Six posts hold the roof of a small drone over its main deck. Both are 2 mm plates with 3.2 mm holes, and their facing surfaces must stand 35 mm apart. M3 button-head screws, 6 mm long, come through each plate from outside, so 4 mm of thread reaches into the post.

A battery slides in between the posts, and its side passes 3.6 mm from the axis of the nearest one. If the craft lands on its back, one post may take 18.5 N along its length. The posts are in plain sight, every gram counts, and we need 18,000 a year. Use is outdoors.

The 3.6 mm to the battery rules out a fat post, and an M3 thread sets the lower limit. A 5 mm round leaves 1 mm of metal round the thread and 1.1 mm to the battery. It is a stock bar size, so the outside needs no turning: the bar is faced, drilled, tapped and parted off at 35 mm.

The load is small. 18.5 N over the threaded section, π/4 x (5² - 3²) = 12.6 mm², is 1.5 MPa, so the light 6061 alloy is ample. It is anodised, for the weather and for looks.

Each end is tapped 7 mm deep in a hole drilled to 8.5 mm. The screw enters 4 mm and clamps the plate before it can reach the bottom. The middle stays solid. A 0.3 mm chamfer takes the burr off each rim.

The model, in FreeCAD:

```python
"""Standoff."""

import FreeCAD as App
import Part
from FreeCAD import Vector

STANDOFF_L = 35
POST_D = 5
M3 = 3
M3_CORE = 2.5
POST_THREAD, POST_DRILL, POST_CHAMFER = 7, 8.5, 0.3  # tapped ends
DRILL_POINT = 0.3


def section(points):
    """A half section (radius, z) to revolve about z."""
    corners = [Vector(x, 0, z) for x, z in points]
    return Part.Face(Part.makePolygon(corners + corners[:1]))


length = STANDOFF_L

r, c, point = POST_D / 2, POST_CHAMFER, M3_CORE * DRILL_POINT
end = [(0, POST_DRILL + point), (M3_CORE / 2, POST_DRILL), (M3_CORE / 2, POST_THREAD), (M3 / 2, POST_THREAD), (M3 / 2, 0), (r - c, 0), (r, c)]
profile = section(end + [(x, length - z) for x, z in reversed(end)])
pillar = profile.revolve(Vector(0, 0, 0), Vector(0, 0, 1), 360)

result = pillar
Part.show(result)
```
